Design the rod that stops a wheel carrier from swivelling on its hydraulic ram. The carrier hangs on the ram's round piston rod and travels 100 mm straight down.

Take the underside of the ram plate as zero; it is 190 mm above the floor. The rod hangs from there, 95 mm beside the ram, on one M10 countersunk screw that reaches 20 mm below the plate. A bronze bush in the carrier, 40 mm long, slides on it. With the carrier up, the bush lies between 2 and 42 mm below zero. Its bore will be made to suit you.

Nothing may hang lower than 60 mm above the floor, because the cart passes over pipes. When the cart is pushed askew, a wheel 180 mm from the ram can scrub with 200 N. The place is wet, dirty and full of spray chemicals. We build 25 a year.

Scrubbing gives 200 N x 180 mm = 36 Nm about the ram, so the rod takes 36 / 0.095 = 380 N.

I make it 120 mm long, ending 70 mm above the floor. At full stroke the bush spans 102 to 142 mm, so 18 mm of it still overlap the rod. The force then acts about 111 mm down: 42 Nm at the root, or 42 MPa in a 22 mm bar with an M10 hole in it.

Bright 304 bar is the choice because a plated or painted surface would wear through under the bush. It is faced to length and chamfered 1 mm at the lower end to lead the bush on.

The top has an M10 thread 24 mm deep, for the screw's 20 mm. A round rod would spin while that screw is tightened, so a 6 mm cross hole takes a tommy bar. It lies 50 mm down, past the end of the tapping drill and just below the raised bush.

The model, in CadQuery:

```python
"""Far guide rod."""

import cadquery as cq

PITCH = {3: 0.5, 4: 0.7, 5: 0.8, 6: 1, 8: 1.25, 10: 1.5, 12: 1.75, 16: 2}  # ISO 261 coarse
TUBE = 50
LOW_TOP = 240
LOW_UNDER = LOW_TOP - TUBE
UNDERSIDE = 70  # hangers, guide rods and raised wheels pass over the bend of the 51 mm pipes
RAM_ZS = (LOW_TOP, LOW_UNDER + 10)
PLATE_T = 10
GUIDE_D = 22
GUIDE_LENGTHS = [z - PLATE_T - UNDERSIDE for z in RAM_ZS]


def turned(points):
    """Revolves (radius, along) corners about Z."""
    return cq.Workplane("XZ").polyline(points).close().revolve(360, (0, 0), (0, 1))


GUIDE_THREAD, THREAD_DEPTH, GUIDE_DRILL = 10, 24, 32
TOMMY_D, TOMMY_Z = 6, -50
length = GUIDE_LENGTHS[1]

r = GUIDE_D / 2
piece = turned([(0, 0), (r - 0.3, 0), (r, -0.3), (r, 1 - length), (r - 1, -length), (0, -length)])

# Each ends in the point of a 118 degree drill.
drill_d = GUIDE_THREAD - PITCH[GUIDE_THREAD]
piece = piece.cut(
    turned([
        (0, 0),
        (GUIDE_THREAD / 2, 0),
        (GUIDE_THREAD / 2, -THREAD_DEPTH),
        (drill_d / 2, -THREAD_DEPTH),
        (drill_d / 2, -GUIDE_DRILL),
        (0, -GUIDE_DRILL - 0.3 * drill_d),
    ])
)

tommy = cq.Workplane("YZ", origin=(0, 0, TOMMY_Z)).circle(TOMMY_D / 2).extrude(r, both=True)

result = piece.cut(tommy)
```
